Fitters open the rear of a robot's forearm housing to reach its cables, and it must close again against dust and splashes. The housing ends in a flat machined face, Ø186 outside, with an as-cast opening of Ø162. Four M4 threads, 8 mm deep, lie on Ø173 at 45° and every 90° on.

A foam gasket, 2 mm thick and cut clear round the screws, lies from 3.5 to 13 mm in from the outside; it seals when pressed to 1.4 mm. The closure must not stand out more than 16 mm. It takes knocks from cartons and shows on a white arm. 150 are needed a year.

What matters is that the gasket is pressed to 1.4 mm whoever turns the screws. So the skirt and four screw stubs stop hard on the housing, and a separate rib, 9 to 10.5 mm in from the edge, presses the foam to just that height. The stops are plastic, though: at the 3 N m usual for M4, a screw pulls about 3.7 kN, which is 165 MPa under its head, and PC-ABS yields at about 55. So the screws must be turned with a driver set to 0.5 N m, which leaves 28 MPa and is still ample for the foam.

The cap is moulded in white PC-ABS, which is tough, and a scratch shows no other colour. Even 150 a year can carry a simple mould: everything draws one way, with 1.2° of draft and no slides. Only the four screw holes are straight; they are 9 mm long, and polished core pins come out of them.

It is 14 mm high with 3 mm walls. The ribs are 1.5 mm thick at the tip and about 2 mm at the root, two thirds of the wall, which limits sink on the outside. A second rib reaches 3 mm into the opening and guides the cap in by hand. It has 1.5 mm of play all round, because that opening is as cast; the screws, with 0.25 mm all round in their 4.5 mm holes, centre the cap.

The screw heads sit in pockets 5 mm deep, and a 3 mm radius rounds the outer edge.

CAD program (build123d, mm):

```python
"""Forearm cap."""

import math
from types import SimpleNamespace as Sizes
from build123d import *

RIM = 12
CAP_T, CAP_WALL, CAP_SCREW_IN, CAP_SUNK = 14, 3, 6.5, 5
CAP_GASKET = (2, 1.4)
SEAL_RIB = (9, 10.5)
CAP_STUB = 7.6
BACK_RIM = 5  # counts only for housings with a flat back; this one is round
DRAFT = 1.2
LIP_W = 4
LARGE = Sizes(name="Large", tube=(32, 26), shaft_bore=35, bearing=(45, 58), front_bearing=(50, 65), tube_bearing=(30, 42), shaft_seal=(50, 58),
              ring_d=62, pcd=100, brake_m=5, lead_d=12, board_d=140, gap_pad=(44, 15, 42),
              sockets={"motor": (0, -56.5), "brake": (-56, 20), "bus in": (36.5, 29), "bus out": (52.5, 15), "wrist feed": (20, 58), "lines in": (-20, 59), "lines out": (-20, 52)})
MAIN = Sizes(name="Main", rear=LARGE, ratio=160, mouth=215, hub=195, seal_w=10, out_d=132, out_z=12, out_bolts=(104, 8, 12, 40), dowel=8, nose_d=172, case_d=210, case_z=(36, 66), case_bolts=(192, 12, 10, 60),
             pilot_d=146, pilot_z=92, seat_z=(76, 98), sleeve_d=156, stator=(142, 88), stator_z=(108, 168), bottom_z=(174, 190), brake=(136, 34), brake_screw=50, sink_bore=148, rim_bolts=(168, 8, 10, 35), rim_bore=128, rim_t=37,
             tube_seal=(32, 42, LIP_W), seal_name="Large tube seal")
ELBOW = Sizes(name="Elbow", rear=LARGE, ratio=120, mouth=166, hub=150, seal_w=8, out_d=98, out_z=10, out_bolts=(72, 6, 10, 35), dowel=6, nose_d=128, case_d=160, case_z=(32, 54), case_bolts=(146, 8, 8, 45),
              pilot_d=118, pilot_z=74, seat_z=(62, 80), sleeve_d=126, stator=(115, 72), stator_z=(90, 132), bottom_z=(138, 152), brake=(116, 28), brake_screw=45, sink_bore=120, rim_bolts=(128, 8, 8, 30), rim_bore=100, rim_t=30,
              tube_seal=(32, 50, 7), seal_name="Elbow tube seal")
SHOULDER_NECK = Sizes(d=240, bore=MAIN.rim_bore, depth=MAIN.rim_t, out=140, edge=0, screws=None)
FOREARM_NECK = Sizes(d=156, bore=118, depth=42, out=125, edge=10, screws=(20, 8, 6, 30))
BACK_CORNER = 12
SHOULDER = Sizes(d=244, length=290, neck_at=165, neck=SHOULDER_NECK, back=None, holds=MAIN, on=None)
FOREARM_ROOT = Sizes(d=186, length=209, neck_at=127, neck=FOREARM_NECK, back=None, holds=None, on=ELBOW)
CLEARANCE = {3: 3.4, 4: 4.5, 5: 5.5, 6: 6.6, 8: 9, 10: 11, 12: 13.5, 16: 17.5}
HEAD = {3: 5.5, 4: 7, 5: 8.5, 6: 10, 8: 13, 10: 16, 12: 18, 16: 24}
UP, DOWN = (Align.CENTER, Align.CENTER, Align.MIN), (Align.CENTER, Align.CENTER, Align.MAX)
HERE = Location()
CUT = Mode.SUBTRACT
PROFILES = []


def moved(places, by):
    return [place * by for place in places]


def circle_of(pcd, count, z=0, start=0, facing=HERE):
    return [Rot(0, 0, start + 360 * k / count) * Pos(pcd / 2, 0, z) * facing for k in range(count)]


def inset(outline, by):
    """An anticlockwise outline with each edge moved inward."""
    lines = []
    for k, (a, b) in enumerate(zip(outline, outline[1:] + outline[:1])):
        normal = Vector(a[1] - b[1], b[0] - a[0]).normalized()
        lines.append((normal.X, normal.Y, normal.dot(Vector(a)) + (by[k] if isinstance(by, list) else by)))
    return [((p[2] * q[1] - q[2] * p[1]) / (p[0] * q[1] - q[0] * p[1]), (p[0] * q[2] - q[0] * p[2]) / (p[0] * q[1] - q[0] * p[1])) for p, q in zip(lines[-1:] + lines, lines)]


def polygon(points, plane=Plane.XY, radius=0):
    with BuildSketch(plane) as sketch:
        Polygon(*points, align=None)
        if radius:
            fillet(sketch.vertices(), radius)
    return sketch.sketch


def disc(d, z0, z1, places=(HERE,), mode=Mode.ADD):
    with Locations(*moved(places, Pos(0, 0, min(z0, z1)))):
        Cylinder(d / 2, abs(z1 - z0), align=UP, mode=mode)


def turned(steps, at=HERE, mode=Mode.ADD):
    """Revolves an outline of (diameter, z) or (diameter, z, chamfer) corners."""
    corners, points = [Vector(s[0] / 2, s[1]) for s in steps], []
    for k, (step, p) in enumerate(zip(steps, corners)):
        sides = (corners[k - 1], corners[(k + 1) % len(steps)])
        points += [p + (q - p).normalized() * step[2] for q in sides] if len(step) > 2 else [p]
    PROFILES.append([(p.X, p.Y) for p in points])
    revolve(polygon(PROFILES[-1], Plane(at * Rot(90, 0, 0))), Axis(Plane(at).origin, Plane(at).z_dir), mode=mode)


def back_section(h, wall=0, back_wall=0, z=0):
    """The flat back of a housing, whose sides run into the barrel almost as tangents."""
    r, b = h.d / 2, h.back
    turn = math.atan2(b.half, -b.out) - math.acos(r / math.hypot(b.out, b.half)) + math.radians(4)
    meet, corner = Vector(r * math.cos(turn), r * math.sin(turn)), Vector(-b.out, b.half)
    root = meet + (meet - corner).normalized() * 4
    points = inset([(root.X, root.Y), (-b.out, b.half), (-b.out - b.half * math.tan(math.radians(2)), 0), (-b.out, -b.half), (root.X, -root.Y)], [wall, back_wall, back_wall, wall, 0])
    with BuildSketch(Plane.XY.offset(z)) as section:
        Polygon(*points, align=None)
        fillet(section.vertices().filter_by(lambda v: v.X < -r / 2 and abs(v.Y) > 1), max(BACK_CORNER - wall, 5))
    return section.sketch


def cap_screws(h, z=0):
    """Seen from behind the housing."""
    rim = circle_of(h.d - 2 * CAP_SCREW_IN, 4, z, 45)
    return [rim[0], rim[3], *(Pos(7.5 - h.back.out, side * (h.back.half - 7.5), z) for side in (1, -1))] if h.back else rim


def cap_layer(h, z0, z1, wall, back_wall, slope, mode=Mode.ADD):
    """The housing's section, narrowing upward at the slope."""
    lean = (z1 - z0) * math.tan(math.radians(slope))
    turned([(0, z0), (h.d - 2 * wall, z0), (h.d - 2 * (wall + lean), z1), (0, z1)], mode=mode)
    if h.back:
        loft([back_section(h, wall, back_wall, z0), back_section(h, wall + lean, back_wall + lean, z1)], ruled=True, mode=mode)


def sink_cap_screws(h):
    with Locations(*cap_screws(h, CAP_T - CAP_SUNK)):
        Cone(HEAD[4] / 2 + 0.4, HEAD[4] / 2 + 0.6, CAP_SUNK, align=UP, mode=CUT)


def cap_skin(h):
    with BuildPart() as skin:
        if h.back:
            skirt = CAP_T - 2
            lean = skirt * math.tan(math.radians(DRAFT))
            cap_layer(h, 0, skirt, 0, 0, DRAFT)
            cap_layer(h, skirt, CAP_T, lean, lean, 35)
        else:
            cap_layer(h, 0, CAP_T, 0, 0, DRAFT)
            fillet(skin.faces().sort_by(Axis.Z)[-1].edges(), 3)
        sink_cap_screws(h)
    return skin.part


h = FOREARM_ROOT

ceiling, squeezed = CAP_T - CAP_WALL, CAP_GASKET[1]
with BuildPart() as cap:
    add(cap_skin(h))
    cap_layer(h, 0, ceiling, CAP_WALL, CAP_WALL, DRAFT, CUT)
    for tip, (outer, inner) in ((squeezed, SEAL_RIB), (-3, (RIM + 1.5, RIM + 3))):
        cap_layer(h, tip, ceiling, outer, outer + BACK_RIM, -DRAFT)
        cap_layer(h, tip, ceiling, inner, inner + BACK_RIM, DRAFT, CUT)
    with Locations(*cap_screws(h, squeezed)):
        Cone(5, 5.2, ceiling - squeezed, align=UP)
        Cone(CAP_STUB / 2 - 0.05, CAP_STUB / 2, squeezed, align=DOWN)
    sink_cap_screws(h)
    disc(CLEARANCE[4], 0, CAP_T, cap_screws(h), CUT)
    if h is SHOULDER:
        disc(25.6, 0, CAP_T, mode=CUT)

result = cap.part
```
